A right-angle reducer drives a pinion along a rack, and its distance from the rack must be adjustable by 5 mm either way. This plate carries it and clamps against a flat shelf above. Datum: the pinion's axis, x along the rack, y toward it.

The reducer stands on top, with a 90 mm pilot and four M8 threads on a 120 mm circle, at 45 degrees to x. The shelf's four M10 threads are at x = -120 and 82, y = 5 and -51. A lubricating wheel's axle, with a 12 mm stem and a nut, belongs at x = -80, y = 3.2; it must keep its place relative to the pinion.

From the outer side, a pull screw, M8, acts at x = -50 and two push screws press at x = -85 and 30, on an edge at y = -75. A beam stands at y = 90.

The helical teeth push with 7 kN along x, 2.7 kN away from the rack and 2.5 kN up or down, by the direction of the drive, 80 mm below the plate's top. Oily surroundings. 120 a year.

Everything that sets the mesh sits on this one piece, so it is machined: both faces, then the pilot bore and every upright hole in one set-up. The pinion and the lubricating wheel then move together and keep their distance.

The plate is 234 x 134 mm and 15 mm thick. The four clamp holes are slots, 11 mm wide and long enough for 5 mm of travel either way across the rack. Along the rack they fit the M10 screws closely, so a slip under the 7 kN push is soon stopped. The clamps' friction carries it in normal use.

The push screws bear on the plain outer edge and back up the 2.7 kN that tries to open the mesh. The pull screw has a blind M8 thread, 17 mm deep, in the same edge, with 3.5 mm of steel above and below.

C45 stands the push screws' points better than mild steel. It is blackened, not painted, because paint between clamped faces would creep and spoil the setting.

The part in OpenSCAD (millimetres):

```openscad
// Reducer plate. The pinion's axis, the brief's datum, stands at x = 70, y = -514.8 here; z starts at the plate's underside.

$fn = 96;
eps = 0.01;

PITCH_8 = 1.25;
TAP_DRILL_8 = 6.8;
CLEAR_8 = 9;
CLEAR_10 = 11;
BEAM_W = 100;
BEAM_Y = 375;
BEAM_OUT = BEAM_Y + BEAM_W / 2;
MODULE = 3;
RACK_PITCH = 10;
TEETH = 20;
FELT_TEETH = 18;
PINION_R = TEETH * RACK_PITCH / (2 * PI);
FELT_R = FELT_TEETH * RACK_PITCH / (2 * PI);
RACK_H = 29;
RACK_SEAT_T = 21;
BAR_W = 40;
BAR_BACK = -BEAM_OUT - RACK_SEAT_T;
RACK_BACK = BAR_BACK - BAR_W + RACK_H;
PITCH_Y = RACK_BACK - RACK_H + MODULE;
PINION_X = 70;
PINION_Y = PITCH_Y - PINION_R;
FELT_X = -10;
FELT_Y = PITCH_Y - FELT_R;
MOUNT_T = 15;
MOUNT_XS = [-66, 168];
MOUNT_YS = [-590, -456];
MOUNT_CORNER_R = 5;
MESH_TRAVEL = 5;
CLAMP_TAPS = [for (x = [-50, 152], y = [-510, -566]) [x, y]];
PILOT_D = 90;
PILOT_CHAMFER = 0.5;
PILOT_FN = 240;
OUTPUT_PCD = 120;
OUTPUT_SPOTS = [for (a = [-1, 1], b = [-1, 1]) [a, b] * OUTPUT_PCD / sqrt(8)];
AXLE_SEAT_D = 12;
PULL_TAP_D = 8;
PULL_TAP_DEPTH = 17;
PULL_TAP_X = 20;

// A rectangle between two corners, rounded by r.
module outline(xs, ys, r) {
    offset(r = r)
        offset(delta = -r)
            translate([xs[0], ys[0]])
                square([xs[1] - xs[0], ys[1] - ys[0]]);
}

// A slot along y; travel is the distance between its end centres.
module slot(travel, d) {
    hull()
        for (y = [-travel / 2, travel / 2])
            translate([0, y])
                circle(d = d);
}

// A blind thread up along z, drilled two pitches deeper and ending in the drill's point.
module tapped(d, depth, drill, pitch) {
    r = drill / 2;
    drill_depth = depth + 2 * pitch;
    rotate_extrude()
        polygon([
            [0, -eps],
            [d / 2, -eps],
            [d / 2, depth],
            [r, depth],
            [r, drill_depth],
            [0, drill_depth + r * tan(31)]
        ]);
}

module plate() {
    difference() {
        linear_extrude(MOUNT_T)
            difference() {
                outline(MOUNT_XS, MOUNT_YS, MOUNT_CORNER_R);
                translate([PINION_X, PINION_Y]) {
                    circle(d = PILOT_D, $fn = PILOT_FN);
                    for (spot = OUTPUT_SPOTS)
                        translate(spot)
                            circle(d = CLEAR_8);
                }
                translate([FELT_X, FELT_Y])
                    circle(d = AXLE_SEAT_D);
                for (at = CLAMP_TAPS)
                    translate(at)
                        slot(2 * MESH_TRAVEL, CLEAR_10);
            }

        // The chamfer at the pilot's upper mouth.
        translate([PINION_X, PINION_Y, MOUNT_T - 2 * PILOT_CHAMFER])
            cylinder(
                h = 2 * PILOT_CHAMFER + eps,
                r1 = PILOT_D / 2 - PILOT_CHAMFER,
                r2 = PILOT_D / 2 + PILOT_CHAMFER + eps,
                $fn = PILOT_FN
            );

        translate([PULL_TAP_X, MOUNT_YS[0], MOUNT_T / 2])
            rotate([-90, 0, 0])
                tapped(PULL_TAP_D, PULL_TAP_DEPTH, TAP_DRILL_8, PITCH_8);
    }
}

plate();
```
